A servo's lead leaves its case through a notch in a plastic wall, and we need the seal that fills the notch and holds the lead. The lead is a flat ribbon of three 1.4 mm cores at 1.4 mm pitch.

Heights are from the lead's centreline. The notch's sill is at -1.6, where it is 5.6 mm wide, and its sides open upward by 3 degrees each. The wall is 1.8 mm thick: the outer 0.9 mm ends at 2.8, the inner 0.9 mm at 4.0. A groove in the top of the outer part, 0.54 mm wide and right beside the inner part, holds a sealing ring; its floor is at 2.22. A metal sleeve starts above 2.8 on the outside. Inside, the floor curves up into the wall just below the sill.

The customer's bracket leaves 9 mm of width and 5 mm of depth outside for the lead. The lead gets bent and tugged, and the case gets splashed. 200,000 pieces a year.

Sealing an open notch and gripping a ribbon both call for a soft part that is larger than its space. Nitrile rubber, pressed in a split mould round a three-lobed core pin, does both.

The body follows the notch's leaning sides and is 0.35 mm oversize at the sill and on each side. Its top is stepped, the outer 0.9 mm level with the groove's floor, so the sealing ring runs over it. The passage is 0.2 mm under each core's diameter, with a 0.5 mm web joining the three lobes.

Flanges 7.6 mm wide and 0.9 thick lock it in both directions. The outer one laps 0.7 mm below the sill; the inner one stops at the sill, clear of the curved floor. Outside, a tapered nose 2.4 mm long spreads the lead's bend. In all it stands 3.3 mm out of the case, within the bracket's relief.

The model, in build123d:

```python
"""Grommet. Fills the bottom cover's notch. Origin: where the lead passes the outside of the wall."""

from build123d import *

case_l = 40
shut_off = 3                                # lean of the faces along which a mould's halves shut on each other
shell_z = 7
shell_wall = 0.8
spigot_play = 0.1                           # a side, between the shell and the rims inside it
spigot_l = case_l - 2 * (shell_wall + spigot_play)
gasket_groove_h = 0.58
lip_top = 8.2
lip_t = 0.9
notch_w, notch_z = 5.6, 2.6                 # sill of the grommet's notch, which widens upward
wire_d, lead_z = 1.4, 4.2
grommet_flange_w, grommet_flange_t, grommet_lap, grommet_squeeze = 7.6, 0.9, 0.7, 0.35
lead_grip, lead_web = 0.2, 0.5              # the grommet's passage is this much under each core
grommet_nose_w, grommet_nose_h, grommet_nose_l, grommet_nose_taper = 6.4, 3.8, 2.4, 8


def level(z):
    return Plane.XY.offset(z)


def lead_section():
    with BuildSketch(Plane.YZ) as ribbon:
        with GridLocations(wire_d, 0, 3, 1):
            Circle((wire_d - lead_grip) / 2)
        Rectangle(2 * wire_d, lead_web)
    return ribbon.sketch


wall = (case_l - spigot_l) / 2 + lip_t
low, groove, top = notch_z - lead_z, shell_z - gasket_groove_h - lead_z, lip_top - lead_z
step = (case_l - spigot_l) / 2
with BuildPart() as grommet:
    with BuildSketch(Plane.XZ):
        Polygon((0, low - grommet_squeeze), (wall, low - grommet_squeeze), (wall, top), (step, top), (step, groove), (0, groove), align=None)
    extrude(amount=notch_w / 2 + grommet_squeeze, both=True)
    draft(grommet.faces().filter_by(Axis.Y), level(low), -shut_off)
    for x, foot in ((-grommet_flange_t, low - grommet_lap), (wall, low)):  # the inner flange stays above the floor's radius
        with BuildSketch(Plane.YZ.offset(x)), Locations((0, foot)):
            RectangleRounded(grommet_flange_w, shell_z - lead_z - foot, 0.5, align=(Align.CENTER, Align.MIN))
        extrude(amount=grommet_flange_t)
    with BuildSketch(Plane.YZ.offset(-grommet_flange_t)):
        RectangleRounded(grommet_nose_w, grommet_nose_h, 1.4)
    extrude(amount=-grommet_nose_l, taper=grommet_nose_taper)
    extrude(lead_section(), amount=case_l, both=True, mode=Mode.SUBTRACT)

result = grommet.part
```
